- Purpose: the first half of a floor channel in which an energy chain, a cable and four hoses lie.
- Datum: on the first foot's top, midway between its two M5 threads for the tray; y along the tray, x across.
- Feet: at y 0, 745 and 1490, each with M5 threads at x 0, 25 mm before and behind its middle. The next tray starts halfway across the last foot.
- Chain: 120 wide, 35 high. Its end bracket needs two M4 at x ±38, y 1261, hard to reach from below.
- Cable clamps: M4 screws pass through at x ±49, y 10 and 1215.
- Junction box: its hood fits over the tray's sides, 137 apart, with M4 screws from outside at y −22, z 40 and 62.
- A moving bridge passes at z 155.
- Load: the 2.1 kg chain and the lines. Indoor floor, scuffs.
- The deburring tumbler takes short pieces only.
- 500 a year.

A plain channel suits laser cutting and folding: 2 mm DC01, 137 wide outside to suit the box hood, with sides 82 high. The inside is 133 wide, so the chain has 6.5 mm on each side, and the sides stay well below the bridge.

The tray runs from y −45 to 1489.75, which leaves half of a 0.5 mm gap to its neighbour on the shared foot. It takes five of the feet's screws, through 6 mm holes.

A loose nut is hard to hold under the chain bracket or inside the box, so those six places get 5.4 mm holes for self-clinching nuts. The cable clamps have plain holes.

Hoses and hands touch the cut edges. At 1.5 m the sheet is too long for the tumbler, so the edges are brushed to R 0.3. Powder coating then protects the steel.

The model, in OpenSCAD:

```openscad
// Front tray. Here y = 0 is the middle of the second foot, so each y is 745 less than from the datum on the first; x and z are the same.

$fn = 96;
eps = 0.01;

CLINCH_HOLE = 5.4;  // self-clinching nut M4
CLEARANCE_M4 = 4.5;
FOOT_FIRST = -745;
FOOT_PITCH = 745;
FOOT_HOLE = 6;
TRAY_WIDTH = 137;
TRAY_HEIGHT = 82;
TRAY_START = -790;
TRAY_SCREW_SPAN = 50;
TRAY_CORNER = 1;
BOX_FRONT = -945;
BOX_LENGTH = 200;
SHEET = 2;
SHEET_BEND = 2;
EDGE_BREAK = 0.3;  // on the laser-cut edges of pieces that are too long for the tumbler
CHAIN_FIXED = 500;
CHAIN_SCREW = 16;
CHAIN_SCREW_SPAN = 76;
CABLE_CLAMP_SPAN = 98;
CABLE_CLAMP_BOX = -735;
CABLE_CLAMP_FIXED = 470;

function pair(span, middle = 0) = [middle - span / 2, middle + span / 2];

FOLD = SHEET + SHEET_BEND;
TRAY_HALF = TRAY_WIDTH / 2 - FOLD;
FOOT_YS = [for (k = [0:2]) FOOT_FIRST + FOOT_PITCH * k];
TRAY_END = FOOT_YS[2] - 0.25;
TRAY_LENGTH = TRAY_END - TRAY_START;
BOX_BACK_SCREW = BOX_FRONT + BOX_LENGTH - 22;
BOX_SCREW_Z = [40, 62];

// Section through the sheet, thickness along x, with its cut edges rounded.
module section(length) {
    offset(r = EDGE_BREAK) offset(delta = -EDGE_BREAK)
        square([SHEET, length]);
}

// Rounded upper corner of a flange, its axis along x.
module flange_corner() {
    rotate([0, 90, 0])
        rotate_extrude()
            intersection() {
                translate([TRAY_CORNER, 0])
                    rotate(90) section(2 * TRAY_CORNER);
                square([2 * TRAY_CORNER, SHEET]);
            }
}

module base() {
    translate([0, TRAY_START, 0])
        rotate([0, -90, 0])
            linear_extrude(height = 2 * (TRAY_HALF + eps), center = true)
                section(TRAY_LENGTH);
}

// The flange on the right, with its bend.
module flange() {
    translate([TRAY_HALF, TRAY_END, FOLD])
        rotate([90, 0, 0])
            rotate([0, 0, -90])
                rotate_extrude(angle = 90)
                    translate([SHEET_BEND, 0]) section(TRAY_LENGTH);

    translate([TRAY_HALF + SHEET_BEND, 0, 0])
        hull() {
            translate([0, TRAY_START, FOLD - eps])
                linear_extrude(height = eps) section(TRAY_LENGTH);
            for (y = [TRAY_START + TRAY_CORNER, TRAY_END - TRAY_CORNER])
                translate([0, y, TRAY_HEIGHT - TRAY_CORNER]) flange_corner();
        }
}

// Holes through the base.
module drill(xs, ys, d) {
    for (x = xs, y = ys)
        translate([x, y, -eps])
            cylinder(d = d, h = SHEET + 2 * eps);
}

difference() {
    union() {
        base();
        flange();
        mirror([1, 0, 0]) flange();
    }

    // feet
    drill([0], [for (foot = FOOT_YS, y = pair(TRAY_SCREW_SPAN, foot)) if (y < TRAY_END) y], FOOT_HOLE);

    // chain
    drill(pair(CHAIN_SCREW_SPAN), [CHAIN_FIXED + CHAIN_SCREW], CLINCH_HOLE);

    // clamp
    drill(pair(CABLE_CLAMP_SPAN), [CABLE_CLAMP_BOX, CABLE_CLAMP_FIXED], CLEARANCE_M4);

    // box, through both flanges
    for (z = BOX_SCREW_Z)
        translate([0, BOX_BACK_SCREW, z])
            rotate([0, 90, 0])
                cylinder(d = CLINCH_HOLE, h = TRAY_WIDTH + 2 * eps, center = true);
}
```
